Helpers at a race must see from 10 m which end of a small black quadcopter is the front. Give it an upright marker on the nose that survives landing upside down.

It stands on the top plate. Take the midpoint between the two front plate screws as datum, x forward. The screws are M3, at y = ±11.2, and may pass through your part. The plate's nose is 30 mm wide and reaches 6.3 mm ahead, but is notched in the middle to 2.9 mm; don't overhang it by more than 0.2 mm. A camera hood stands in the notch from 3.2 mm ahead and rises 5.8 mm. The height limit is 39 mm above the plate.

Turned over, the 527 g craft rests partly on the marker, up to 5 N, and tumbling hits it harder. One per craft, 3,000 a year.

A marker that takes a tumble should fold and spring back, so it is TPU, moulded in white to stand out from the black frame.

A 3 mm foot follows the plate's nose and uses the two screws already there, through 3.1 mm holes. From it a blade rises to 28 mm, 11 mm under the limit. It leans back, away from the camera hood, so a forward slide over the ground bends it down instead of catching it.

The blade is 10 mm wide at the foot and 3.8 mm at the top, which gives draft and puts the material where bending is greatest. A short heel, 9 mm high, props it from behind. The thick root would sink as it cools, so a tapered core, 5 mm wide and 7 mm deep, hollows it from below. This helps only as far as the core reaches: just above it the blade is still solid and over 7 mm thick, and will sink somewhat. That mars its looks, not its work.

The model, in CadQuery:

```python
"""Fin. x = 0 is the middle of the frame, 24.7 mm behind the brief's datum; z = 0 is the top of the plate."""

import cadquery as cq

M3_HOLE = 3.1
POST_X = 24.7
POST_Y = 11.2
TOP_NOSE = [(27.5, 15), (31, 11.8), (30.7, 7.6), (27.6, 5.2)]
FIN_FOOT_T, FIN_FOOT_BACK = 3, [(20.3, 13.8), (21.5, 15)]
FIN_BLADE = [(FIN_FOOT_T, (27.6, 1.4), (26, 5), (21.5, 5), (18.8, 1.5)), (28, (15.3, 0.6), (14.2, 1.9), (12.2, 1.9), (11, 0.6))]
FIN_HEEL = [(0, (22, 4.2), (18, 3.2), (16.3, 0.8)), (9, (20.5, 2.9), (18.4, 1.9), (17.5, 0.5))]
FIN_CORE_X, FIN_CORE_D, FIN_CORE_H = 22.5, 5, 7


def flipped(points, a=1, b=1):
    """The same run of points, mirrored and walked backward."""
    return [(a * x, b * y) for x, y in reversed(points)]


def both_sides(half):
    return half + flipped([p for p in half if p[1]], b=-1)


def fin_loft(rows):
    wires = [cq.Wire.makePolygon([(x, y, z) for x, y in both_sides(list(half))], close=True) for z, *half in rows]
    return cq.Workplane(obj=cq.Solid.makeLoft(wires, True))


foot = (
    cq.Workplane("XY")
    .polyline(both_sides(TOP_NOSE[::-1] + FIN_FOOT_BACK[::-1]))
    .close()
    .pushPoints([(POST_X, POST_Y), (POST_X, -POST_Y)])
    .circle(M3_HOLE / 2)
    .extrude(FIN_FOOT_T)
    .faces(">Z")
    .edges()
    .filter(lambda e: abs(e.Center().y) > TOP_NOSE[-1][1] and e.Center().x > POST_X + 2)
    .chamfer(0.9)
)

core = cq.Workplane(obj=cq.Solid.makeCone(FIN_CORE_D / 2, FIN_CORE_D / 4, FIN_CORE_H, pnt=cq.Vector(FIN_CORE_X, 0, 0)))

result = foot.union(fin_loft(FIN_BLADE)).union(fin_loft(FIN_HEEL)).cut(core)
```
